Calf length on a knee exerciser is set by a telescoping member on each side, and this is its sliding part. It runs in a guide of 12.2 mm bore that fills the last 38 mm of the calf tube, where a knob presses on it. At its outer end it meets a cross sleeve of 14 mm diameter, whose axis must travel from 19 to 183 mm beyond the tube's mouth. At its inner end it carries a guide plug with an M8 shank 12 mm long, which must meet the guide's inner end at full length. A bracing foot bends it with 24 N m at the sleeve and up to 40 N m at the tube's mouth. It is handled and wiped with disinfectant. 3,000 are needed a year.

Bending decides this part. A solid 12 mm bar has a section modulus of 170 mm³ and sees 40,000 / 170 = 235 MPa at the mouth. A tube with a 1.5 mm wall would see 345 MPa. I use bright-drawn stainless 304, because drawing lifts its yield above that of soft bar. The margin still needs a test. Its drawn surface also slides and polishes well.

Full travel plus the guide gives the length: 183 + 38 = 221 mm from the inner end to the sleeve's axis. The bar is sawn to 217 mm and its end coped to 14 mm diameter, so it wraps the sleeve for welding and its ears stop 4 mm short of the axis. The heat softens the bar only there, where the moment is 24 N m.

The inner end is tapped M8 for 14 mm and drilled to 17 mm, so the 12 mm shank seats fully.

CAD program (FreeCAD, mm):

```python
"""Ankle rod. Z runs from its inner end, at 0, out to the cross sleeve, whose axis lies along X."""

import FreeCAD as App
import Part
from FreeCAD import Vector

ANKLE_AT, CALF_TRAVEL = 396, (-50, 114)  # knee to ankle as drawn, and how far the rod slides in and out from there
ANKLE_ROD_D = 12
CALF_MOUTH = 310
LINER_LENGTH = 38
PLUG_THREAD = 8
PLUG_PITCH = 1.25
ROD_THREAD = 14
ROD_DRILLED = 17
ANKLE_ROD_EAR = 4
ANKLE_HUB_D = 14
CLAMP_R = 17
ANKLE_ROD_START = CALF_MOUTH - LINER_LENGTH - CALF_TRAVEL[1]
ANKLE_HUB_AT = ANKLE_AT - CLAMP_R - ANKLE_ROD_START  # along the ankle rod


def plug_seat(end):
    """The tapped hole for a guide plug, in the end of a rod that looks along this placement's Z."""
    out = end.Rotation.multVec(Vector(0, 0, 1))
    return [Part.makeCylinder(d / 2, deep, end.Base - out * deep, out) for d, deep in ((PLUG_THREAD, ROD_THREAD), (PLUG_THREAD - PLUG_PITCH, ROD_DRILLED))]


rod = Part.makeCylinder(ANKLE_ROD_D / 2, ANKLE_HUB_AT - ANKLE_ROD_EAR)
hub = Part.makeCylinder(ANKLE_HUB_D / 2, 2 * ANKLE_ROD_D, Vector(-ANKLE_ROD_D, 0, ANKLE_HUB_AT), Vector(1, 0, 0))
rod = rod.cut(hub)
for hole in plug_seat(App.Placement(Vector(0, 0, 0), App.Rotation(Vector(1, 0, 0), 180))):
    rod = rod.cut(hole)

result = rod.removeSplitter()
Part.show(result)
```
